This wall closes the base of a rooftop drone dock against rain, sun and hands; 3,000 a year. From the dock's centre and the ground, it stands on a pan (±269.5 square, its corners cut along |x| + |y| = 512, top 58) round side frames at y ±249, and is clamped at (±240, ±234) between their tabs (293) and a landing pad (296) whose edge, at 297.3 on foam squeezed to 1.3, dips to 263.3 within x ±50, rising again by ±112; swinging covers leave ±280 in x, and in y ±265 above 105 and ±272 below. In front, at (y, z), sit a 255 × 207 frame (99.5, 185.5) with 1.4 of foam round it, a 22 mm stop button (−130, 256) and a screwed 175 × 106 plate (−125.5, 135); on both sides, at (x, z), 55 × 60 hinge bases (±218, 136), 42 × 80 rod slots (218, 211) and M12 sockets (−108, 121); on +y a 158 × 108 hatchway (0, 177) and an 8 mm lamp (0, 247). A screwed 180 × 122 plate covers the hatchway; each slot stays open for its rod, inside a screwed 60 × 106 frame (218, 220) that holds the slot's lining.

The wall has openings on three sides, must last in sunlight and is needed 3,000 times, so it is moulded in ASA. Four slides form the outside with its windows and raised seats, which lets the outer walls stand upright. The core leaves downward, so only the inside has draft: the wall is 4.4 mm at the rim and thins to about 2.1 at the bottom of the front.

The sides stay at y ±255, clear of the covers. Below z 102 they flare to ±270, to reach over the pan's edge. In each corner a 3 mm gusset fills the space between frame tab and pad, so the pad's M4 screws clamp the shell and the pad's load stays out of its walls. The rim follows the pad's dip 1.3 mm lower, so that only foam bears on it.

The gussets' screw holes are slots 4.5 × 6.5 that point to the centre. They lie 335 mm from the dock's centre, and ASA grows about 0.07 mm per metre and degree more than the aluminium frames: from 20 to 60 °C that is 0.335 × 40 × 0.07 = 0.9 mm at each screw, where a round 4.5 mm hole would give 0.25. The slot gives (6.5 − 4) / 2 = 1.25 either way. The screws are tightened to only 0.5 N m, so that the gussets can slide on the frame tabs. The pad is ASA too, and in round holes it would jam and hold the gussets under it; its designer is asked for the same slots at all its screws.

Screwed-on plates get seats 2 mm high. There the thin wall and its boss together give a 2.2 mm screw about two diameters of grip.

The model, in build123d:

```python
"""Body shell."""

import math
from build123d import *

DRAFT = 0.0096  # 0.55 degrees, as a slope
BOTH = (1, -1)
SHEET = 3
FOOT_H = 55
FLOOR = FOOT_H + SHEET  # top of the base pan
FRAME_TOP = 293
FRAME_MID = 266
BODY_X, BODY_Y, BODY_CORNER, BODY_TOP = 270, 255, 513, 296  # a corner's facet lies on x + y = BODY_CORNER
BODY_WALL = 4.4  # at the top; it thins downward by the core's draft
GUSSET = 454  # its free edge lies on x + y = GUSSET
PLINTH_Y, PLINTH_Z = 270, (92, 102)
NOTCH = [(50, 262), (112, BODY_TOP)]  # the rim dips with the pad's edge
PAD_SCREWS = [(sx * 240, sy * 234, BODY_TOP) for sx in BOTH for sy in BOTH] + [(0, sy * 232, FRAME_MID) for sy in BOTH]
PAD_SLOT = (6.5, 4.5)  # in the gussets, for M4: the shell grows more than the frames
HATCH_Z, HATCH, HATCH_WINDOW = 177, (180, 122), (158, 108)  # the backup battery slides out through it, over the open cover
SIDE_LAMP_Z, SIDE_LAMP_D = 247, 8
COUPLER_X = 108
COUPLER_D = 12
LAND = 2
FRONT = -BODY_X
CABINET_Y = (-28, 227)
CABINET_Z = (82, 289)
CABINET_FOAM = (2, 1.4)
STOP_AT = (FRONT, -130, 256)
PLATE_AT, PLATE = (-125.5, 135), (175, 106, 1)
HINGE_Z = 121
HINGE_X = 218
BASE = (55, 60)
BASE_MIDDLE = 136
RAM_X = HINGE_X  # in line with the rear hinges
RAM_SLOT, RAM_SLOT_Z = (42, 80), 211
SLOT_PLATE, SLOT_PLATE_Z = (60, 106), 220
SLOT_SCREWS = [(sx * 25.5, z) for sx in BOTH for z in (180, 264)]
LOW = (Align.CENTER, Align.CENTER, Align.MIN)
HIGH = (Align.CENTER, Align.CENTER, Align.MAX)
CUT, KEEP = Mode.SUBTRACT, Mode.INTERSECT
X, Y, Z = Vector(1, 0, 0), Vector(0, 1, 0), Vector(0, 0, 1)


def facing(point, way=Z):
    """A place on a face whose outward normal is way."""
    return Plane(point, z_dir=way).location


def grid(centre, pitch):
    return [(centre[0] + sx * pitch[0] / 2, centre[1] + sy * pitch[1] / 2) for sx in BOTH for sy in BOTH]


def block(xs, ys, zs, mode=Mode.ADD):
    with Locations((sum(xs) / 2, sum(ys) / 2, sum(zs) / 2)):
        Box(*(abs(b - a) for a, b in (xs, ys, zs)), mode=mode)


def holes(places, d, depth):
    with Locations(*places):
        Cylinder(d / 2, depth, align=HIGH, mode=CUT)


def pegs(places, d, height, taper=0, mode=Mode.ADD):
    """Round bosses that stand on the places, d across at the foot, drafted by taper degrees."""
    with Locations(*places):
        if taper:
            Cone(d / 2, d / 2 - height * math.tan(math.radians(taper)), height, align=LOW, mode=mode)
        else:
            Cylinder(d / 2, height, align=LOW, mode=mode)


def prism(plane, points, start, end, radius=0):
    """The outline on the plane, drawn from start to end along its normal."""
    face = Face(Wire.make_polygon([(u, v, 0) for u, v in points]))
    if radius:
        face = face.fillet_2d(radius, face.vertices())
    return Solid.extrude(plane.offset(start) * face, plane.z_dir * (end - start))


def tapered(plane, size, radius, height, shrink):
    """A rounded rectangle on the plane, lofted to one that is smaller by shrink all round."""
    with BuildPart() as pad:
        for rise, less in ((0, 0), (height, shrink)):
            with BuildSketch(plane.offset(rise)):
                RectangleRounded(size[0] - 2 * less, size[1] - 2 * less, max(radius - less, 0.4))
        loft()
    return pad.part


def faceted(faces, inset=0, radius=0):
    """The convex body behind faces, each (point, outward normal), moved in by inset, its edges rounded."""
    with BuildPart() as body:
        Box(1600, 1600, 1600)
        for point, normal in faces:
            way = Vector(normal).normalized()
            split(bisect_by=Plane(Vector(point) - way * inset, z_dir=way), keep=Keep.BOTTOM)
        if radius:
            fillet(body.edges(), radius)
    return body.part


def mirrored(faces, x=True, y=False):
    """The faces with their mirror images."""
    flips = [(sx, sy) for sx in (BOTH if x else (1,)) for sy in (BOTH if y else (1,))]
    return list(dict.fromkeys(((sx * p[0], sy * p[1], p[2]), (sx * n[0], sy * n[1], n[2])) for p, n in faces for sx, sy in flips))


def middle(pair):
    return sum(pair) / 2


def span(pair):
    return abs(pair[1] - pair[0])


def on_front(ys, zs, x=FRONT):
    """The plane in the middle of a field of the dock's front; its normal points into the dock."""
    return Plane((x, middle(ys), middle(zs)), x_dir=Y, z_dir=X)


def on_wall(x, y, z, way=1):
    """A plane on a side wall; its normal points along way in y."""
    return Plane((x, y, z), x_dir=X, z_dir=Y * way)


PLAN_XZ = Plane(origin=(0, 0, 0), x_dir=X, z_dir=-Y)  # outlines in x and z; the normal is -y
PLATE_SCREWS = grid(PLATE_AT, (PLATE[0] - 11, PLATE[1] - 11))
HATCH_SCREWS = grid((0, HATCH_Z), (HATCH[0] - 9, HATCH[1] - 26))
PLATE_PILOTS = [facing((FRONT, y, z), -X) for y, z in PLATE_SCREWS] + [facing((x, BODY_Y, z), Y) for x, z in HATCH_SCREWS] + [facing((RAM_X + x, s * BODY_Y, z), Y * s) for s in BOTH for x, z in SLOT_SCREWS]


def body_room():
    """The room inside the body shell, open at top and bottom; it widens downward."""
    w, top = BODY_WALL, BODY_TOP
    walls = [((BODY_X - w, 0, top), (1, 0, DRAFT)), ((BODY_CORNER - w * math.sqrt(2), 0, top), (1, 1, DRAFT * math.sqrt(2)))]
    upper = walls + [((0, BODY_Y - w, top), (0, 1, DRAFT)), ((0, 0, top + 20), (0, 0, 1))]
    plinth = walls + [((0, PLINTH_Y - 2.7, PLINTH_Z[0]), (0, 1, DRAFT)), ((0, PLINTH_Y, PLINTH_Z[0] - 3.3), (0, span(PLINTH_Z), PLINTH_Y - BODY_Y))]
    with BuildPart() as room:
        add(faceted(mirrored(upper, y=True)))
        add(faceted(mirrored(plinth, y=True)))
        block((-400, 400), (-400, 400), (FLOOR - 20, top + 20), KEEP)
    return room.part


def rim_line(far, lift=0):
    """The body shell's rim in x and z, raised by lift and closed through the height far."""
    half = [(x, z + lift) for x, z in NOTCH + [(400, BODY_TOP)]] + [(400, far)]
    return prism(PLAN_XZ, half + [(-x, z) for x, z in half[::-1]], -400, 400)


def plate_seat(plane, size, radius):
    """The rim on which a plate lies."""
    with BuildPart() as rim:
        add(tapered(plane, size, radius, LAND, 0.1))
        add(tapered(plane, (size[0] - 3.2, size[1] - 3.2), radius - 1.6, LAND, -0.1), mode=CUT)
    return rim.part


walls = [((BODY_X, 0, 0), (1, 0, 0)), ((BODY_CORNER, 0, 0), (1, 1, 0)), ((0, 0, FLOOR), (0, 0, -1))]
upper = walls + [((0, BODY_Y, 0), (0, 1, 0)), ((0, 0, BODY_TOP), (0, 0, 1))]
plinth = walls + [((0, PLINTH_Y, 0), (0, 1, 0)), ((0, PLINTH_Y, PLINTH_Z[0]), (0, span(PLINTH_Z), PLINTH_Y - BODY_Y))]
deep, plate = BODY_WALL + 0.2, Plane((FRONT, *PLATE_AT), x_dir=Y, z_dir=-X)
with BuildPart() as shell:
    add(faceted(mirrored(upper, y=True)))
    add(faceted(mirrored(plinth, y=True)))
    add(body_room(), mode=CUT)
    add([plate_seat(plate, PLATE[:2], 4), plate_seat(on_wall(0, BODY_Y, HATCH_Z), HATCH, 12), *(plate_seat(on_wall(RAM_X, s * BODY_Y, SLOT_PLATE_Z, s), SLOT_PLATE, 4) for s in BOTH)])
    pegs(PLATE_PILOTS, 5, LAND, 3)
    for sx in BOTH:  # corner gussets, clamped between pad and frame
        for sy in BOTH:
            corner = [(GUSSET - BODY_Y + 1, BODY_Y - 1), (BODY_CORNER - BODY_Y - 1, BODY_Y - 1), (BODY_X - 1, BODY_CORNER - BODY_X - 1), (BODY_X - 1, GUSSET - BODY_X + 1)]
            add(prism(Plane.XY, [(sx * x, sy * y) for x, y in corner], FRAME_TOP, BODY_TOP))
    add(rim_line(400), mode=CUT)
    with BuildSketch(Plane.XY.offset(BODY_TOP)):  # the gussets' slots point to the dock's centre
        for x, y, _ in PAD_SCREWS:
            if x:
                with Locations((x, y)):
                    SlotOverall(*PAD_SLOT, rotation=math.degrees(math.atan2(y, x)))
    extrude(amount=-SHEET, mode=CUT)
    add(tapered(on_front(CABINET_Y, CABINET_Z), (span(CABINET_Y) + 2 * CABINET_FOAM[1], span(CABINET_Z) + 2 * CABINET_FOAM[1]), 8 + CABINET_FOAM[1], deep, 0.15), mode=CUT)
    holes([facing(STOP_AT, -X)], 22.3, deep)  # IEC 60947-5-1 panel hole
    holes([p * Pos(0, 0, LAND) for p in PLATE_PILOTS], 1.8, deep + LAND)
    for side in BOTH:
        wall = lambda x, z: on_wall(x, side * BODY_Y, z, -side)
        for sx in BOTH:
            add(tapered(wall(sx * HINGE_X, BASE_MIDDLE), (BASE[0] + 2, BASE[1] + 2), 3, deep, 0.15), mode=CUT)
        add(tapered(wall(RAM_X, RAM_SLOT_Z), RAM_SLOT, 4, deep, 0.15), mode=CUT)
        holes([facing((-COUPLER_X, side * BODY_Y, HINGE_Z), Y * side)], COUPLER_D + 0.2, deep)
    holes([facing((0, BODY_Y, SIDE_LAMP_Z), Y)], SIDE_LAMP_D + 0.2, deep)
    add(tapered(on_wall(0, BODY_Y, HATCH_Z, -1), HATCH_WINDOW, 4, deep, 0.15), mode=CUT)

result = shell.part
```
